- Runs through the middle of a hollow robot drive. It turns with the slow output, keeps the leads off the fast rotor and takes the output's angle back to an encoder.
- Distances run rearward from the front of the output flange's web.
- Stainless output flange: 22 mm bore, 0 to 10 mm; it must hold the tube for good.
- To be centred on the tube: bearing ring, 22 mm bore, 10 to 23 mm; gear cup, 22 mm bore, 23 to 28 mm.
- A rubber V-ring for a 22 mm shaft grips it at 45 to 51 mm.
- Rotor shaft: 24 mm bore, 51 to 121 mm, up to 3,200 rpm, must not touch.
- Encoder ring: 21.2 mm bore, 122 to 131.5 mm, bonded on and removable with a puller. Its hub runs in a fixed steady bearing at 127 to 131 mm, which keeps the tube's rear end central.
- Inside: three leads of about 2 mm, twisting up to a full turn each way.
- Loads are only lead drag, the encoder ring and the steady bearing. 200 a year.

Between leads that want room and a rotor with a 24 mm bore, little is left for a wall. The tube has a 19 mm passage and is 21.7 mm outside within the rotor, which leaves 1.15 mm all round. In aluminium so thin a wall would be a third as stiff, and its twist under the steady bearing's drag would show as a false angle, so it is turned from stainless 304.

The outside steps down toward the rear, so each part slides over the sections before its own seat. The front 9 mm are 22.03 mm, a press fit in the flange, and a 23.6 mm collar sets the depth. Next comes a 21.99 mm length that centres bearing and gear cup. The last seat is 21.17 mm, with play for the encoder ring's retaining compound.

Both ends of the passage are chamfered, so twisting leads don't rub on a sharp edge.

The part in build123d (millimetres):

```python
"""Large cable tube. z = 0 is the housing's front face; the brief's distances start at z = -6, the front of the web, and run toward -z."""

from types import SimpleNamespace
from build123d import *

WALL_DEPTH = 16
COUPLING_WALL = 10
PILOT_FIT = 0.01
PRESS = 0.03
BOND = 0.03
ROTOR_BEARING_WIDTH = 7
END_TURNS = 4
SPRING_ROOM = 2
SHIELD_FLANGE = 2
BRAKE_WIDTH = 10
HEAD_WIDTH = 7
CARRIER_BOSS = 5
CARRIER_POST = 7.5


def drive_sizes(**sizes):
    """A drive's sizes, and the heights that follow from them: z = 0 is the housing's front face, the motor lies behind it."""
    m = SimpleNamespace(**{"nest": 0, "others": {}, "seat_screw": None, **sizes})
    if not m.seat_screw:  # one ring of screws holds bearing, gear and motor
        m.seat_d, m.seat_pcd, m.seat_n, m.seat_pilot = m.gear_d, m.gear_pcd, m.gear_n, m.case_bore
    m.seat_thread = (m.seat_screw or m.gear_screw)[0]
    m.z_cup = -WALL_DEPTH - m.bearing_w
    m.z_spline = m.z_cup - m.case_w
    m.z_motor = m.z_spline - m.spline_w
    m.z_flange = m.z_motor - m.motor_flange
    m.z_cam = m.z_motor + 2
    m.z_front = m.z_motor - 0.5
    m.z_collar = m.z_front - ROTOR_BEARING_WIDTH
    m.z_stack = m.z_collar - 1 - END_TURNS
    m.z_shield = m.z_stack - m.stack - END_TURNS - 1
    m.z_rear = m.z_shield + m.nest  # the rear bearing may reach under the winding
    m.z_barrel = m.z_rear - ROTOR_BEARING_WIDTH - SPRING_ROOM
    m.z_brake = m.z_barrel - SHIELD_FLANGE
    m.z_encoder = m.z_brake - BRAKE_WIDTH
    m.z_head = m.z_encoder - HEAD_WIDTH
    m.z_board = m.z_head - CARRIER_POST
    m.z_shaft = m.z_encoder - 1.2
    m.z_tube = m.z_head - CARRIER_BOSS
    m.z_shield_screw = m.z_barrel + 4.2
    m.z_lead = m.z_shield + 3.5
    m.nose = m.journal - 2
    m.tube_end = m.tube - 0.8
    return m


BIG_SIZES = dict(  # what the two larger drives have in common
    link_n=12, link_screw=(5, 12), link_sink=(9, 5), tube=22, passage=19, gear_n=12, bearing_w=13, v_ring=(4, 6), boss_w=5, boss_screw=(6, 25), motor_flange=8,
    journal=30, bearing_d=42, spring=(0.4, 3.2), shaft_bore=24, shield_screw=8, brake_d=60, brake_pcd=52, brake_screw=(3, 25), head_d=58, head_room=46, code_ring=33, steady=(25, 32), ear_x=36)
LARGE = drive_sizes(  # axes 1 and 2: strain wave gear size 32, motor 76
    **BIG_SIZES, name="Large", track=90, seal_d=110, link_pcd=72, link_ring=81, pilot=60, hub=60, wall_bore=84,
    gear_d=110, gear_pcd=100, gear_screw=(5, 70), guide_pin=(5, 70), race=79, case_w=28, case_bore=90, spline_w=14, cup=82, boss_d=56, boss_pcd=44, boss_n=12,
    motor_pilot=90, flange_d=110, barrel=83, stator=76, air_gap=52, stack=18, nest=2, shield_hole=12)


def section(corners):
    """A half section in XZ from (diameter, z) corners; a third number chamfers the corner, or rounds it if negative."""
    face = Face(Wire.make_polygon([(d / 2, z) for d, z, *_ in corners]))
    for d, z, *edge in corners:
        if edge:
            corner = [face.vertices().sort_by_distance((d / 2, z, 0))[0]]
            face = face.chamfer_2d(edge[0], edge[0], corner) if edge[0] > 0 else face.fillet_2d(-edge[0], corner)
    return face.rotate(Axis.X, 90)


WEB_Z = -WALL_DEPTH + COUPLING_WALL


def cable_tube_outside(m):
    end, pilot, seat, z_pilot = m.tube_end - BOND, m.tube - PILOT_FIT, m.tube + PRESS, m.z_cup - m.boss_w - 1
    return [(end, m.z_tube, 0.2), (end, m.z_shaft), (m.tube - 0.3, m.z_shaft), (m.tube - 0.3, z_pilot - 1), (pilot, z_pilot), (pilot, -WALL_DEPTH), (seat, 1 - WALL_DEPTH),
            (seat, WEB_Z), (m.tube + 1.6, WEB_Z), (m.tube + 1.6, WEB_Z + 2, 0.3)]


def cable_tube_inside(m):
    return [(m.passage, WEB_Z + 2, 0.5), (m.passage, m.z_tube, 0.2)]


m = LARGE

with BuildPart() as tube:
    revolve(section(cable_tube_outside(m) + cable_tube_inside(m)), Axis.Z)

result = tube.part
```
